It closes a robot's front between two wheel pods, and carries the forward camera, a lamp and a contact strip.

- Datum: its underside, on the centre line, above the front axle line; x forward.
- Pods stand from y = ±145 outward. Their rear walls, at x = -100, stop at y = ±179.
- M4 threads from below at x = -60 and 108, y = ±153, in plates 1.5 above the datum.
- The front face is at x = 147.5, under a deck at z = 145. Close the rear up to z = 95.
- On the front, M4 screws from behind: camera z = 128.5, y = ±30; lamp z = 86, y = ±66; strip z = 12, y = ±100.
- Ways for leads at y = 0: 16 mm for the camera's plug, at z = 116.5; lamp 12 mm, strip 6 mm, at their screws' heights.
- Two screws above, at x = 126, y = ±100, are driven from below. They hold the nose bracket to the chassis; the lamp's screws clamp it behind the front wall.
- Rain and mud.
- 50 a year.

One bent tray does the whole job: a floor, a front wall and a rear wall. I use 1.5 mm 5052-H32, cut by laser with every hole in the flat and bent up at both ends, so only the front bend sets the fittings' positions.

The tray is 289.4 wide, which leaves a 0.3 mm seam at each pod. Its screws lie outside that width, so four small ears on the floor reach under the plates to y = ±160. The rear wall widens to y = ±174 from 12 mm up, and so nearly closes the gap to the pods' rear walls.

The front wall runs up to the deck. Its lead holes follow the plugs: 16, 12 and 6 mm, each between its fitting's two screws. In the floor are two 12 mm holes for the driver to the screws above, and a 6 mm drain in the middle, because an open tray would hold water.

The model, in FreeCAD:

```python
"""Nose panel."""

import math
import FreeCAD as App
import Part
from FreeCAD import Vector

BODY_L = 1380
DECK_Z = 540
POD_Z = 395
WHEELBASE = 1080
TRACK = 580
SHEET = 1.5
INNER_X = BODY_L / 2 - SHEET
CLEAR = {3: 3.4, 4: 4.5, 5: 5.5, 6: 6.6, 8: 9}  # clearance holes
LIGHT_TUBE = 40
RAIL_L = 1372
END_X = (RAIL_L - LIGHT_TUBE) / 2
SKIN_X = INNER_X - 1
POD_X, POD_Y = 440, 145  # the pods' inner edges
NOSE_EAR_Y = 174
NOSE_EAR_Z = 12
NOSE_HALF = POD_Y - 0.3  # a seam is left at each pod
NOSE_SCREWS, NOSE_BACK_H = [(-60, 137), (108, 137)], 95
CAMERA_Z, CAMERA_SCREW = 523.5, 30
CAMERA_LEAD = 12
PLUG_WAY = 16
NOSE_BRACKET_Y = 100
LAMP_Z = 481
LAMP_SCREW = 66
STRIP_Z = 407
STRIP_SCREW = 100
LEAD_HOLE = 12


def folded(back, front, back_h, front_h, thickness, half):
    """Sheet folded up at the back and the front, bent at an inside radius of its thickness."""
    points = [
        (back, back_h), (back, 0), (front, 0), (front, front_h),
        (front - thickness, front_h), (front - thickness, thickness),
        (back + thickness, thickness), (back + thickness, back_h),
        (back, back_h),
    ]
    section = Part.Face(Part.makePolygon([Vector(x, -half, z) for x, z in points]))
    sheet = section.extrude(Vector(0, 2 * half, 0))
    for z, radius in ((thickness, thickness), (0, 2 * thickness)):
        bends = [e for e in sheet.Edges
                 if abs(e.CenterOfMass.y) < 1e-4 and abs(e.CenterOfMass.z - z) < 1e-4]
        sheet = sheet.makeFillet(radius, bends)
    return sheet


def upright_hole(x, y, radius):
    return Part.makeCylinder(radius, 3 * SHEET, Vector(x, y, -SHEET))


POD_U = (POD_X - WHEELBASE / 2, SKIN_X - WHEELBASE / 2)
fittings = True

back, front, half = POD_U[0], POD_U[1], NOSE_HALF
screws = [(u, s * (TRACK / 2 - v)) for u, v in NOSE_SCREWS for s in (-1, 1)]

part = folded(back, front, NOSE_BACK_H, DECK_Z - POD_Z, SHEET, half)
ears = Part.makeBox(SHEET, 2 * NOSE_EAR_Y, NOSE_BACK_H - NOSE_EAR_Z, Vector(back, -NOSE_EAR_Y, NOSE_EAR_Z))

tabs = []
for u, y in screws:
    tab = Part.makeBox(22, 24, SHEET, Vector(u - 11, y - math.copysign(5, y) - 12, 0))
    corners = [e for e in tab.Edges if abs(e.CenterOfMass.z - SHEET / 2) < 1e-4]
    tabs.append(tab.makeFillet(4, corners))
part = part.multiFuse([ears] + tabs).removeSplitter()

holes = [upright_hole(u, y, 2.5) for u, y in screws]
holes.append(upright_hole(0, 0, 3))  # drain
if fittings:
    for s in (-1, 1):
        # the driver's way to the nose bracket's screws
        holes.append(upright_hole(END_X - WHEELBASE / 2, s * NOSE_BRACKET_Y, LEAD_HOLE / 2))
    for z, screw, lead, drop in ((CAMERA_Z, CAMERA_SCREW, PLUG_WAY, CAMERA_LEAD), (LAMP_Z, LAMP_SCREW, LEAD_HOLE, 0), (STRIP_Z, STRIP_SCREW, 6, 0)):
        for y, dz, diameter in ((0, -drop, lead), (-screw, 0, CLEAR[4]), (screw, 0, CLEAR[4])):
            start = Vector(front - 2 * SHEET, y, z - POD_Z + dz)
            holes.append(Part.makeCylinder(diameter / 2, 3 * SHEET, start, Vector(1, 0, 0)))

result = part.cut(holes).removeSplitter()
Part.show(result)
```
